The body of a 12 V brushed motor, 100,000 a year for dry rooms, holds the stator on one axis, closes the magnetic path and carries a gearbox. Measured from its open rear rim, it takes an end plate 34.64 mm across and 0.91 thick from 1.0, timed by a 2.8 mm lug; two 130° magnets of 16.94 mm outer radius from 19 to 52, centred 90° either side of the lug, with a spring between their edges opposite it; a fan blowing outward from 13.3 to 16.5; and a bush 11.34 across and 3 long from 57.09, with a 5.5 mm nose in front. Outside, a steel sleeve that springs onto 35.8 mm covers 17 to 53.8 and needs a catch for two tabs 3 mm wide at its front end, in line with the lug and opposite, while the gearbox seats at 57 on a 13 mm boss 4 high with two M3 screws 25 apart, tightened to 0.5 N m.

The housing must be round, magnetic and closed at one end, which suits a cup deep-drawn from 0.91 mm DC01 and zinc-plated. It is 35.8 mm outside, the size onto which the sleeve springs and grips.

The boss is drawn in the same cup. Its inside is sized to 11.3 mm, a 0.04 mm press for the bush. Sheet alone is too thin for M3, so each hole has a 1 mm collar drawn inward, giving 1.91 mm of thread.

At the rear, the wall is thinned to a 34.7 mm step for the plate. A 3 mm notch takes the lug, and four stakes hold the plate.

Three lanced stops locate each magnet: two beside it, on the side away from the spring, and one ahead. They reach 1.2 mm inward and lie under the sleeve, which covers their openings. Two 16 x 5.4 mm vents face the fan, and two 3.2 x 1.9 mm windows catch the sleeve's tabs.

CAD program (CadQuery, mm):

```python
"""Can."""

import cadquery as cq

SHEET = 0.91  # can and end plate
CAN_D, CAN_L, CAN_CORNER = 35.8, 57, 2
CAN_BORE = CAN_D - 2 * SHEET
BOSS_D, BOSS_H, BOSS_CORNER, BOSS_ROOT = 13, 4, 1.2, 0.6  # 500-series motor face
MOTOR_SCREW = 3
MOTOR_SCREW_SPAN = 25
BURR_H = 1  # collars drawn in for these threads
MOUTH_D = 34.7  # the rim is thinned to a step for the end plate
VENT_L, VENT_W, VENT_Z = 16, 5.4, 13.7
NOTCH_W, NOTCH_PITCH = 3, 5.1
TAB_W, TAB_ANGLE, TAB_REACH = 2, 48, 0.8  # tabs folded over the end plate
BARB_REACH, BARB_H = 0.4, 0.5  # stakes inside the rim, opposite the tabs
LANCE_L, LANCE_ARC, LANCE_DEEP, LANCE_Z, LANCE_ANGLE = 1.8, 8, 1.2, (24, 45), 60  # the magnets' stops, lanced in under the flux ring; arc: degrees
SLEEVE_L = 36.8
SLEEVE_Z = 17
LOCK_L = 1.7
WINDOW_W, WINDOW_L, WINDOW_Z = 3.2, LOCK_L + 0.2, SLEEVE_Z + SLEEVE_L - LOCK_L / 2
PLATE_Z = 1
PLATE_BACK_Z = PLATE_Z + SHEET
NOSE_HOLE = 5.6
SEAT_D = 11.3
MAGNET_L = 33
MAGNET_Z = 19
MAGNET_ARC = 130
MOTOR_SCREW_PLACES = [(side * MOTOR_SCREW_SPAN / 2, 0) for side in (1, -1)]


def wall_strip(r, t, z, length, arc, middle, rear=0, front=0):
    """A strip of a round wall of inside radius r, with its rear or its front end pushed in so far."""
    return (
        cq.Workplane("XZ")
        .polyline([(r - rear, z), (r + t - rear, z), (r + t - front, z + length), (r - front, z + length)])
        .close()
        .revolve(arc, (0, 0, 0), (0, 1, 0))
        .rotate((0, 0, 0), (0, 0, 1), middle - arc / 2)
    )


def can_form(t):
    """The drawn cup, filled: its outside at t = 0, its inside at t = SHEET."""
    r, boss, face, top = CAN_D / 2 - t, BOSS_D / 2 - t, CAN_L - t, CAN_L + BOSS_H - t
    corner, root, boss_corner = CAN_CORNER - t, BOSS_ROOT + t, BOSS_CORNER - t
    return (
        cq.Workplane("XZ")
        .moveTo(0, 0)
        .lineTo(r, 0)
        .lineTo(r, face - corner)
        .tangentArcPoint((-corner, corner))
        .lineTo(boss + root, face)
        .tangentArcPoint((-root, root))
        .lineTo(boss, top - boss_corner)
        .tangentArcPoint((-boss_corner, boss_corner))
        .lineTo(0, top)
        .close()
        .revolve(360, (0, 0, 0), (0, 1, 0))
    )


staked = True

can = can_form(0).cut(can_form(SHEET))
can = can.cut(cq.Workplane("XY").circle(MOUTH_D / 2).extrude(PLATE_BACK_Z))

inner_face = cq.Workplane("XY", origin=(0, 0, CAN_L - SHEET))
can = can.cut(inner_face.circle(SEAT_D / 2).extrude(BOSS_H - BOSS_CORNER + SHEET))
can = can.cut(cq.Workplane("XY").circle(NOSE_HOLE / 2).extrude(CAN_L + 2 * BOSS_H))

collars = (
    cq.Workplane("XY", origin=(0, 0, CAN_L - SHEET))
    .pushPoints(MOTOR_SCREW_PLACES)
    .circle(MOTOR_SCREW / 2 + 0.5)
    .extrude(-BURR_H)
)
screw_holes = cq.Workplane("XY").pushPoints(MOTOR_SCREW_PLACES).circle(MOTOR_SCREW / 2).extrude(CAN_L + BOSS_H)
can = can.union(collars).cut(screw_holes)

# a vent and a window on each side
openings = (
    cq.Workplane("YZ")
    .moveTo(0, VENT_Z)
    .slot2D(VENT_L, VENT_W)
    .moveTo(0, WINDOW_Z)
    .rect(WINDOW_W, WINDOW_L)
    .extrude(CAN_D, both=True)
)
can = can.cut(openings)

notches = (
    cq.Workplane("XY", origin=(CAN_D / 2, 0, 0))
    .rarray(1, NOTCH_PITCH, 1, 3)
    .rect(6, NOTCH_W)
    .extrude(PLATE_BACK_Z)
)
can = can.cut(notches)

if staked:
    can = can.cut(
        cq.Workplane("XY")
        .polarArray(CAN_D / 2, -TAB_ANGLE, 2 * TAB_ANGLE, 2)
        .rect(3, TAB_W)
        .extrude(PLATE_Z / 2)
    )
    for middle, reach, high in ((0, TAB_REACH, PLATE_Z / 2), (180, BARB_REACH, BARB_H)):
        can = can.union(
            cq.Workplane("XY", origin=(0, 0, PLATE_Z))
            .polarArray(MOUTH_D / 2 - reach / 2 + 0.1, middle - TAB_ANGLE, 2 * TAB_ANGLE, 2)
            .rect(reach + 0.2, TAB_W)
            .extrude(-high)
        )
    # where the barbs were shaved from
    can = can.cut(
        cq.Workplane("XY")
        .polarArray(MOUTH_D / 2, 180 - TAB_ANGLE, 2 * TAB_ANGLE, 2)
        .rect(BARB_REACH, TAB_W)
        .extrude(PLATE_Z - BARB_H)
    )
    beside = [(z, side * (90 - MAGNET_ARC / 2 - LANCE_ARC / 2)) for z in LANCE_Z for side in (1, -1)]
    ahead = [(MAGNET_Z + MAGNET_L, side * LANCE_ANGLE) for side in (1, -1)]
    for z, middle in beside + ahead:  # two stops beside each magnet, and one ahead of it
        can = can.cut(wall_strip(CAN_BORE / 2 - 1, 3, z, LANCE_L, LANCE_ARC, middle))
        can = can.union(wall_strip(CAN_BORE / 2, SHEET, z, LANCE_L, LANCE_ARC, middle, rear=LANCE_DEEP))

result = can
```
